Cover one side of an exoskeleton's forearm, from wrist toward elbow. Distances are from the forearm's centre plane, rearward from its axis, and down from the elbow.
- The forearm's web offers a face 13 mm out, with M4 threads 2 mm rearward, at 140 and 222 down.
- Along the front runs a rib, 12 mm wide over both sides. From 244 down the forearm widens to its wrist foot, 21 mm out. Above 58 down it widens to its elbow fork, 34 mm out.
- A cylinder is pinned 52 mm rearward, 244 down. Its lugs and pin reach 20.5 mm out.
- The cylinder runs up toward the elbow and tilts by a few degrees. From 19 mm above the pin its barrel is 30 mm square, with a port rib that reaches 27 mm out. Hoses leave its side 104 and 130 mm above the pin and must stay free.
- The wrist block begins at 268 down.
- It takes knocks from panels, no working load, and comes off for service.
- Ten a year, in the suit's paint colour.

Ten covers a year don't pay for a mould, so this one is printed in PETG, filled and painted. The wall is 3 mm, and the skin is a smooth loft that widens from 22 mm out at the top to 48 near the wrist.

Near the wrist the cover wraps rearward round the lugs. Above about 195 mm down its rear edge sweeps forward, which leaves barrel and hoses in the open. Both ends are open too.

The inner edge stops 6.5 mm from the centre plane, half a millimetre off the rib, so the rib shows between two covers. A notch at the front clears the wrist foot, and there is a 5 mm hole in the front wall. Two 14 mm posts reach from the web to the skin and are counterbored from outside. Their M4 screws clamp 4 mm of solid floor and don't bend the wall.

The part in build123d (millimetres):

```python
"""Left forearm shell."""

from collections import namedtuple
from functools import cache
from math import acos, cos, hypot, radians, sin, tan
from build123d import *

def sind(angle):
    return sin(radians(angle))


def cosd(angle):
    return cos(radians(angle))


def swung(radius, angle):
    """(y, z) of a point that is swung from straight down toward the rear."""
    return radius * sind(angle), -radius * cosd(angle)


X, Y, Z = Vector(1, 0, 0), Vector(0, 1, 0), Vector(0, 0, 1)
CUT, KEEP = Mode.SUBTRACT, Mode.INTERSECT
FOREARM = 268
CLEARANCE = {3: 3.4, 4: 4.5, 5: 5.5, 6: 6.6, 8: 9}
CAP_HEAD = {3: (5.5, 2.5), 4: (7, 3), 5: (8.5, 4), 6: (10, 5), 8: (13, 6)}  # ISO 4762: head, key
WALL = 3
POST_D = 14
POST_FLOOR = 4
Screws = namedtuple("Screws", "d length grip spots kind", defaults=["Screw"])


def cover_screws(*spots):
    return Screws(4, 10, POST_FLOOR, spots)


FOREARM_WEB = 13
FOREARM_SCREWS = cover_screws(*[((FOREARM_WEB, 2, z), X) for z in (-140, -222)])
FOREARM_FRONT_HOLE = (5, 31, -232)
FOREARM_ROWS = [(-266, 48, -20, 74, 24, 20, 18, 22), (-215, 46, -21, 76, 24, 20, 16, 20), (-140, 32, -21, 56, 14, 14, 10, 12), (-62, 22, -20, 34, 8, 8, 8, 8)]
PLANES = {"x": (Plane.YZ, X), "y": (Plane.XZ, Y), "z": (Plane.XY, Z)}


def closed(arcs):
    """A face inside a row of corners (start, middle, end) that straight lines join."""
    edges = []
    for (start, middle, end), following in zip(arcs, arcs[1:] + arcs[:1]):
        if (end - start).length > 1e-6:
            edges.append(Edge.make_three_point_arc(start, middle, end))
        if (following[0] - end).length > 1e-6:
            edges.append(Edge.make_line(end, following[0]))
    return Face(Wire(edges))


def outline(corners):
    """A polygon through (u, v) or, with a rounded corner, (u, v, radius)."""
    points, arcs = [Vector(*c[:2]) for c in corners], []
    for k, corner in enumerate(corners):
        here, radius = points[k], corner[2] if len(corner) > 2 else 0
        back, on = (points[k - 1] - here).normalized(), (points[(k + 1) % len(points)] - here).normalized()
        half = acos(max(-1, back.dot(on))) / 2
        middle = here + (back + on).normalized() * (radius / sin(half) - radius) if radius else here
        arcs.append((here + back * (radius / tan(half)), middle, here + on * (radius / tan(half))))
    return closed(arcs)


def box_corners(u0, u1, v0, v1, radius=0):
    return [(u0, v0, radius), (u1, v0, radius), (u1, v1, radius), (u0, v1, radius)]


def rect(u0, u1, v0, v1, radius=0):
    return outline(box_corners(u0, u1, v0, v1, radius))


def disc(d, u=0, v=0):
    return Pos(u, v) * Face(Wire.make_circle(d / 2))


def slab(axis, start, end, sketch, mode=Mode.ADD):
    """Extrudes a sketch along x (sketch in y, z), y (in x, z) or z (in x, y)."""
    plane, way = PLANES[axis]
    extrude(Pos(way * min(start, end)) * (plane * sketch), amount=abs(end - start), dir=way, mode=mode)


def facing(at, way, across=None):
    return Plane(origin=at, z_dir=way, x_dir=across).location


def holes(spots, *steps, point=False, lead=0):
    """Stepped holes, (diameter, depth) by (diameter, depth), each into the face that looks toward its way."""
    profile, top = [(0, 0)], 0
    for d, depth in steps:
        profile += [(d / 2, -top), (d / 2, -depth)]
        top = depth
    if lead:
        profile[1:2] = [(steps[0][0] / 2 + lead, 0), (steps[0][0] / 2, -lead)]
    profile.append((0, -top - point * steps[-1][0] / 2 / tan(radians(59))))
    add([Solid.revolve(facing(at, way) * (Plane.XZ * outline(profile)), 360, Axis(at, way)) for at, way in spots], mode=CUT, clean=False)


def clear_for(screws, sunk=0):
    counterbore = [(CAP_HEAD[screws.d][0] + 1, sunk)] if sunk else []
    holes([(Vector(at) + way * (screws.grip + sunk), way) for at, way in screws.spots], *counterbore, (CLEARANCE[screws.d], screws.grip + sunk))


def spot(place, at=(0, 0, 0)):
    return Vector(Vector(at).to_pnt().Transformed(place.wrapped.Transformation()))


def drawn_in(corners, by):
    """An anticlockwise outline with each edge moved inward by its own amount."""
    points, result = [Vector(*c[:2]) for c in corners], []
    ways = [(b - a).normalized() for a, b in zip(points, points[1:] + points[:1])]
    for k, corner in enumerate(corners):
        turn = ways[k - 1].cross(ways[k]).Z
        here = points[k] + (ways[k] * by[k - 1] - ways[k - 1] * by[k]) / turn
        result.append((here.X, here.Y, max(corner[2] - min(by[k - 1], by[k]) * (1 if turn > 0 else -1), 1)))
    return result


def room(rows, shut):
    """The rows of the room inside a shell. shut: whether its first and its last end have a wall."""
    inner = []
    for k, (level, corners) in enumerate(rows):
        walls = []
        for i, (a, b) in enumerate(zip(corners, corners[1:] + corners[:1])):
            normal = Vector(b[1] - a[1], a[0] - b[0]).normalized()
            slopes = [(Vector(*rows[n][1][i][:2]) - Vector(*a[:2])).dot(normal) / (rows[n][0] - level) for n in (k - 1, k + 1) if 0 <= n < len(rows)]
            walls.append(WALL * hypot(1, max(map(abs, slopes))))
        inner.append((level, drawn_in(corners, walls)))
    for end, beside, has_wall in ((0, 1, shut[0]), (-1, -2, shut[1])):
        (level, corners), (other, others) = inner[end], inner[beside]
        t = (WALL if has_wall else -1) / abs(other - level)
        inner[end] = (level + t * (other - level), [tuple(p + t * (q - p) for p, q in zip(a, b)) for a, b in zip(corners, others)])
    return inner


def skin(axis, rows, ruled=False):
    """A solid lofted through rows of (level, corners)."""
    plane, way = PLANES[axis]
    return Solid.make_loft([(Pos(way * level) * (plane * outline(corners))).outer_wire() for level, corners in rows], ruled)


def limb_rows(rows, inner, radius=12):
    return [(z, [(inner, y0, 4), (x - fx, y0, radius), (x, y0 + fy, radius), (x, y1 - ry, radius), (x - rx, y1, radius), (inner, y1, 4)]) for z, x, y0, y1, fx, fy, rx, ry in rows]


def posts(screws, outer, d=POST_D):
    """Screw posts from the frame out into a shell's wall, counterbored from outside."""
    for at, way in screws.spots:
        place = facing(at, way)
        reach = lambda u, v: min(r for p, _ in outer.find_intersection_points(Axis(spot(place, (u, v, 0)), way)) if (r := (p - Vector(at)).dot(way)) > 0)
        rim = [Vector(u, v, reach(u, v) - WALL / 2) for u, v in (swung(d / 2, a) for a in (0, 120, 240))]
        top = Plane(rim[0], z_dir=(rim[1] - rim[0]).cross(rim[2] - rim[0]))
        length = max(p.Z for p in rim) + d
        add(place * Solid.make_cylinder(d / 2, length).split(top, Keep.BOTTOM))
        clear_for(screws._replace(spots=[(at, way)]), sunk=length)


OPEN = (False, False)


@cache
def make_left_forearm_shell():
    rows = limb_rows(FOREARM_ROWS, -10, 7)
    with BuildPart() as part:
        add(outer := skin("z", rows))
        add(skin("z", room(rows, OPEN)), mode=CUT)
        slab("x", 6.5, 60, outline([(-40, -270), (90, -270), (90, -200), (46, -190, 20), (22, -160, 30), (19, -50), (-40, -50)]), KEEP)
        slab("y", -30, 0, rect(0, 22, -270, 25 - FOREARM), CUT)
        slab("y", -30, 0, disc(*FOREARM_FRONT_HOLE), CUT)
        posts(FOREARM_SCREWS, outer)
    return part.part


result = make_left_forearm_shell()
```
